- Weatherproof upper housing and heat sink for a drone's motor controller, open below. Datum: middle of the open rim, x outward along the arm, z up.
- Circuit board: 138 x 52 mm, upper face at z = 8.1, M3 screws from below at x = ±64, y = ±21.
- Heat leaves the board's upper face at x = 26 to 54, y = ±22, through a pad 0.5 mm thick (6 W/mK) that wants squeezing to 0.4. Allow 60 W in hover.
- Fourteen capacitors about 10 mm tall stand on that face, x = -66 to -16, y = ±22.
- Three 6 mm motor leads leave at the +x end, y = -9, 0 and 9, z = 3.3.
- Fixing screws, 3.5 mm, pass down at x = 52 and -64, y = ±37. A flat lid closes the rim; it and the lead notches are bedded in silicone.
- Sits in rotor wash, rain and spray. 80,000 a year.

Sixty watts in a sealed box must go out through the wall, so the wall is the heat sink. A380 die-casts with 2.5 mm walls and fins in one shot.

A pedestal comes down to z = 8.5, 0.4 mm off the board. It can't squeeze the brief's pad into that gap: that takes about 0.1 MPa, or 120 N, and the 1.6 mm board, held only at x = ±64, bows away 0.1 mm under less than 20 N. So I replace the pad with an insulating 6 W/mK gap filler that goes on as a paste and cures in the gap; it needs no lasting force. Over 28 x 44 mm it costs only 60 x 0.0004 / (6 x 0.00123) = 3 K. Half a millilitre goes onto the pedestal, and a jig holds the board flat until its screws are in and the paste has spread. On the roof above and around it stand 60 short fins, 7 mm high, in four rows. Broken rows let the wash through from any side.

The ceiling is low, at z = 12.5, to keep the path short. Only over the capacitors does it rise into a hump with room to z = 19.5. A low rib crosses the hump.

Four bosses end at the board's face and take M3 threads. Three notches in the rim let the leads lie in as the case goes on. Four ears carry the fixing screws outside the sealed room.

The model, in build123d:

```python
"""Controller case."""

import math
from functools import cache
from build123d import *

ADD = Mode.ADD
CUT = Mode.SUBTRACT
ASIDE = Mode.PRIVATE
DRAFT = 1
WALL = 2.5
TAP_DRILL = {3: 2.5, 4: 3.3, 5: 4.2, 6: 5, 8: 6.8}
ESC_L = 148
ESC_W = 62
ESC_H = 19
ESC_EARS = [(x, y) for x in (52, -64) for y in (37, -37)]
ESC_BOARD_Z = 6.5
ESC_BOARD_HOLES = [(x, y) for x in (64, -64) for y in (21, -21)]
ESC_FETS = (32.5, 48)
THERMAL_PAD = (28, 44)
PEDESTAL_Z, PHASE_Z = ESC_BOARD_Z + 1.6 + 0.4, 3.3  # a pedestal in the case comes down onto the board's back, over the transistors, and leaves 0.4 for the gap filler; the phase leads lie flat under the board


def sin(a):
    return math.sin(math.radians(a))


def tan(a):
    return math.tan(math.radians(a))


def outline(points, r=0):
    """A flat face through points (x, y) or (x, y, corner radius), facing +z."""
    if sum(a[0] * b[1] - a[1] * b[0] for a, b in zip(points, points[1:] + points[:1])) < 0:
        points = points[::-1]
    spots, corners = [Vector(p[0], p[1]) for p in points], []
    for k, p in enumerate(spots):
        radius = points[k][2] if len(points[k]) > 2 else r
        a, b = (spots[k - 1] - p).normalized(), (spots[(k + 1) % len(spots)] - p).normalized()
        half = a.get_angle(b) / 2
        corners.append([p + a * (radius / tan(half)), p + (a + b).normalized() * (radius / sin(half) - radius), p + b * (radius / tan(half))] if radius else [p])
    edges = []
    for here, there in zip(corners, corners[1:] + corners[:1]):
        edges += [Edge.make_three_point_arc(*here)] if len(here) > 1 else []
        edges += [Edge.make_line(here[-1], there[0])] if (here[-1] - there[0]).length > 1e-6 else []
    return Face(Wire(edges))


def rect(x0, x1, y0, y1, r=0):
    return outline([(x0, y0), (x1, y0), (x1, y1), (x0, y1)], r)


def plate(length, width, r=0, at=(0, 0)):
    return rect(at[0] - length / 2, at[0] + length / 2, at[1] - width / 2, at[1] + width / 2, r)


def pad(face, z0, z1, draft=DRAFT, on=Plane.XY, mode=ADD):
    """Extrudes a sketch from z0, where it has its true size, to z1; it narrows by the draft."""
    sketch = on.location * Pos(0, 0, z0) * face
    return extrude(sketch if z1 > z0 else -sketch, abs(z1 - z0), taper=draft, mode=mode)


def turned(points, at=Location(), mode=ADD):
    """Revolves a profile of (radius, height) about the z axis of a place."""
    return revolve(at * Plane.XZ.location * outline(points), Axis(at), mode=mode)


def pegs(spots, d, z0, z1, draft=0, on=Plane.XY, mode=ADD):
    """Round bosses or holes of diameter d at z0."""
    peg = turned([(0, z0), (d / 2, z0), (d / 2 - abs(z1 - z0) * tan(draft), z1), (0, z1)], mode=ASIDE)
    add([on.location * Pos(*spot) * peg for spot in spots], mode=mode)


def seat(point, up):
    """The place of a screw: its head bears at the point and looks up."""
    return Plane(origin=point, z_dir=up).location


def seats(spots, z, up=1, on=Plane.XY):
    return [on.location * Pos(*spot, z) * Rot(0 if up > 0 else 180, 0, 0) for spot in spots]


def holes(places, d, depth, start=0, **finish):
    """Drilled holes under the places; finish: countersink, ream, or tap with tap_depth."""
    return [dict(at=(place * Pos(0, 0, -start)).position, along=-Plane(place).z_dir, d=d, depth=depth, **finish) for place in places]


def drill(drilled):
    tools = []
    for h in drilled:
        r, wide, depth = h["d"] / 2, h.get("tap", h.get("ream", 0)) / 2, h["depth"]
        full = h.get("tap_depth", depth - 0.5)
        sink, bore = h.get("countersink", 0) / 2, wide or r
        mouth = ([(sink, -1), (sink, 0), (bore, sink - bore)] if sink else [(bore, -1)]) + [(wide, full), (r, full)] * bool(wide)
        tools.append(turned([(0, -1), *mouth, (r, depth), (0, depth + r * tan(31))], seat(h["at"], h["along"]), ASIDE))
    add(tools, mode=CUT)


ALONG_X = Plane.YZ  # sketch (y, z), extrude along +x
PHASE_Y, ESC_CEILING = (9, 0, -9), 12.5


def phase_notches():
    with BuildPart() as notches:
        for y in PHASE_Y:
            pad(outline([(y - 3.4, -1), (y + 3.4, -1), (y + 3.1, PHASE_Z + 3.3, 3), (y - 3.1, PHASE_Z + 3.3, 3)]), ESC_L / 2 - 4, ESC_L / 2 + 1, 0, ALONG_X)
    return notches.solids()


@cache
def controller_casting():
    """Finned case, open below; its origin is the middle of its rim."""
    with BuildPart() as case:
        pad(plate(ESC_L, ESC_W, 5), 0, ESC_CEILING + WALL, 2)
        pad(rect(-ESC_L / 2 + 3, -10, -28, 28, 4), ESC_CEILING + WALL, ESC_H + 3, 8)
        pad(rect(-56, -47, -27, 27, 2), ESC_H + 2, ESC_H + 5, 10)
        fin = pad(plate(2.2, 11.6), ESC_CEILING + WALL, ESC_H + 3, 2, mode=ASIDE)
        add([Pos(-5 + 4.6 * k, y, 0) * fin for k in range(15) for y in (-21, -7, 7, 21)])
        for x, y in ESC_EARS:
            pad(plate(10, 14, 4.5, (x, y * 35 / 37)), 0, 4, 2)
        pad(plate(ESC_L - 5, ESC_W - 5, 3), 0, ESC_CEILING, 2, mode=CUT)
        pad(rect(-ESC_L / 2 + 5.5, -12.5, -25.5, 25.5, 2), ESC_CEILING, ESC_H + 0.5, 8, mode=CUT)
        pegs(ESC_BOARD_HOLES[2:], 9, ESC_H + 1, ESC_BOARD_Z + 1.6, 3)
        pegs(ESC_BOARD_HOLES[:2], 8, ESC_CEILING + 0.5, ESC_BOARD_Z + 1.6, 3)
        pegs(ESC_BOARD_HOLES[:2], 7, ESC_CEILING + WALL, ESC_CEILING + 2 * WALL, 5)
        pad(plate(THERMAL_PAD[0] + 1, THERMAL_PAD[1] + 1, 2, (sum(ESC_FETS) / 2, 0)), ESC_CEILING, PEDESTAL_Z, 10)
        pegs(ESC_EARS, 4, 4, 0, 1.5, mode=CUT)
        add(phase_notches(), mode=CUT)
    return case.part


def controller_holes():
    return holes(seats(ESC_BOARD_HOLES, ESC_BOARD_Z + 1.6, -1), TAP_DRILL[3], 6.9, tap=3, tap_depth=5.4)


blank = controller_casting()
drilled = controller_holes()

with BuildPart() as piece:
    add(blank)
    drill(drilled)

result = piece.part
```
